Needed: a piece that steadies the top of a robot's rear base shell on the steel deck. The shell's foot is screwed down elsewhere, and a fitter can't reach screws up here once the torso stands.

- Coordinates from the robot's axis, x left, y back, in mm; the deck's top is z = 0.
- Two cap-screw heads stand on the deck at (±198, 60), each 7 across and 4 high.
- The shell is 3 mm ABS. Its inner wall lies 222 to each side and 225 to the back, with corners of about 207 radius, and leans in slightly toward the top.
- The shell is pushed on from behind, straight along y, and pulled off the same way.
- Two 16 mm risers stand at (±140, 120).
- A 100 N knock on the shell must reach the deck.
- 1,000 a year.

Since no tool gets in, the rib holds by shape alone. It is a bow of 5 mm ABS sheet, bonded round the inside of the shell, and it lies on the deck. Each end is a fork, open to the front, that slides over a screw head as the shell is pushed on. The fork's slot is 7.4 mm wide, 0.2 mm of play a side, and its round end stops just behind the head. The heads then take sideways knocks and a push from behind. Five millimetres of thickness hides the 4 mm heads.

The bow is 34 mm wide, so that there is a solid prong on both sides of each slot, and it still passes the risers by about 4 mm. It starts at y = 48, ahead of the screw heads, which gives the forks their mouths.

The outline and slots are routed in one go; under a laser, ABS this thick melts at the edge and gives off toxic fumes. The outer edge is then bevelled to the wall and leaves 0.1 mm for the adhesive.

CAD program (CadQuery, mm):

```python
"""Back top rib. Here z counts from the floor under the robot's wheels: the deck's top, z = 0 in the brief, lies at 345."""

import math
import cadquery as cq

WALL = 3                    # thermoformed ABS
BOND = 0.1                  # adhesive line
RIB = 5                     # ribs that are bonded into the shells
BASE_ROWS = [(64, 236, 244, 244, 195), (80, 241, 251, 251, 199), (104, 244, 254, 254, 201), (140, 240, 251, 251, 202), (185, 226, 242, 242, 205),
             (230, 218, 234, 234, 208), (275, 224, 232, 232, 210), (315, 226, 232, 231, 211), (350, 225, 231, 228, 210), (368, 224, 226, 226, 208),
             (380, 223, 217, 225, 206), (394, 222, 204, 223, 203)]
CHASSIS_Z = 88
CHASSIS_T = 6
PLATE_T = 3
CHASSIS_TOP = CHASSIS_Z + CHASSIS_T
PILLAR_L = 248
DECK_Z = CHASSIS_TOP + PILLAR_L
DECK_TOP = DECK_Z + PLATE_T
FAR = 600


def plan(z, half, front, back, corner, less=0):
    """A rounded outline seen from above."""
    x, y0, y1 = half - less, less - front, back - less
    wire = cq.Wire.makePolygon([cq.Vector(-x, y0, z), cq.Vector(x, y0, z), cq.Vector(x, y1, z), cq.Vector(-x, y1, z)], close=True)
    return wire.fillet2D(corner - less, wire.Vertices())


def both(*places):
    """The places and their mirror images across the centre line."""
    return [(side * u, v) for u, v in places for side in (1, -1)]


def inset_row(row, slopes, inset):
    """The section that lies `inset` under the skin, square to its slope."""
    z, half, front, back, corner = row
    side, fore, aft = (inset * math.hypot(1, s) for s in slopes[:3])
    diagonal = (slopes[0] + (slopes[1] + slopes[2]) / 2 - 2 * slopes[3]) / math.sqrt(2) + slopes[3]
    rounding = ((side + (fore + aft) / 2) / math.sqrt(2) - inset * math.hypot(1, diagonal)) / (math.sqrt(2) - 1)
    return z, half - side, front - fore, back - aft, corner - rounding


def even_rows(rows, count, inset):
    """Sections at even steps, on curves through the rows that never overshoot them."""
    rates = [[(q - p) / (b[0] - a[0]) for p, q in zip(a[1:], b[1:])] for a, b in zip(rows, rows[1:])]
    ends = [rates[0], *([2 * p * q / (p + q) if p * q > 0 else 0 for p, q in zip(a, b)] for a, b in zip(rates, rates[1:])), rates[-1]]
    out = []
    for i in range(count):
        z = rows[0][0] + (rows[-1][0] - rows[0][0]) * i / (count - 1)
        k = max(j for j in range(len(rows) - 1) if rows[j][0] <= z)
        h = rows[k + 1][0] - rows[k][0]
        t = (z - rows[k][0]) / h
        spans = list(zip(rows[k][1:], rows[k + 1][1:], ends[k], ends[k + 1]))
        sizes = [(1 + 2 * t) * (1 - t) ** 2 * a + t * (1 - t) ** 2 * h * p + t * t * (3 - 2 * t) * b + t * t * (t - 1) * h * q for a, b, p, q in spans]
        slopes = [6 * t * (1 - t) * (b - a) / h + (1 - t) * (1 - 3 * t) * p + t * (3 * t - 2) * q for a, b, p, q in spans]
        out.append(inset_row((z, *sizes), slopes, inset))
    return out


def lofted(rows):
    return cq.Solid.makeLoft([plan(*row) for row in rows], len(rows) == 2)


BACK_PINS = both((198, 60))


def room_plan(body, z):
    """A shell's inner outline at a height."""
    face = cq.Face.makePlane(FAR, FAR, cq.Vector(0, 0, z)).intersect(body).Faces()[0]
    box = face.BoundingBox()
    return box.xmax, -box.ymin, box.ymax, math.sqrt((box.xlen * box.ylen - face.Area()) / (4 - math.pi))


PIN_HEAD = 7
PIN_HOLE = PIN_HEAD + 0.4

body = lofted(even_rows(BASE_ROWS, 23, WALL))
z = DECK_TOP
width = 34

low, high = (room_plan(body, level) for level in (z, z + RIB))
bevelled = lofted([(level, *(size - BOND for size in sizes)) for level, sizes in ((z, low), (z + RIB, high))])
back = cq.Workplane("XY", origin=(0, 48, z)).box(2 * FAR, FAR, RIB, centered=(True, False, False))
opening = cq.Solid.extrudeLinear(plan(z, *high, less=width), [], cq.Vector(0, 0, RIB))
slots = (
    cq.Workplane("XY", origin=(0, 0, z))
    .pushPoints([(x, y - 15) for x, y in BACK_PINS])
    .slot2D(30 + PIN_HOLE, PIN_HOLE, 90)
    .extrude(RIB)
)

result = cq.Workplane(obj=bevelled).intersect(back).cut(cq.Workplane(obj=opening)).cut(slots)
```
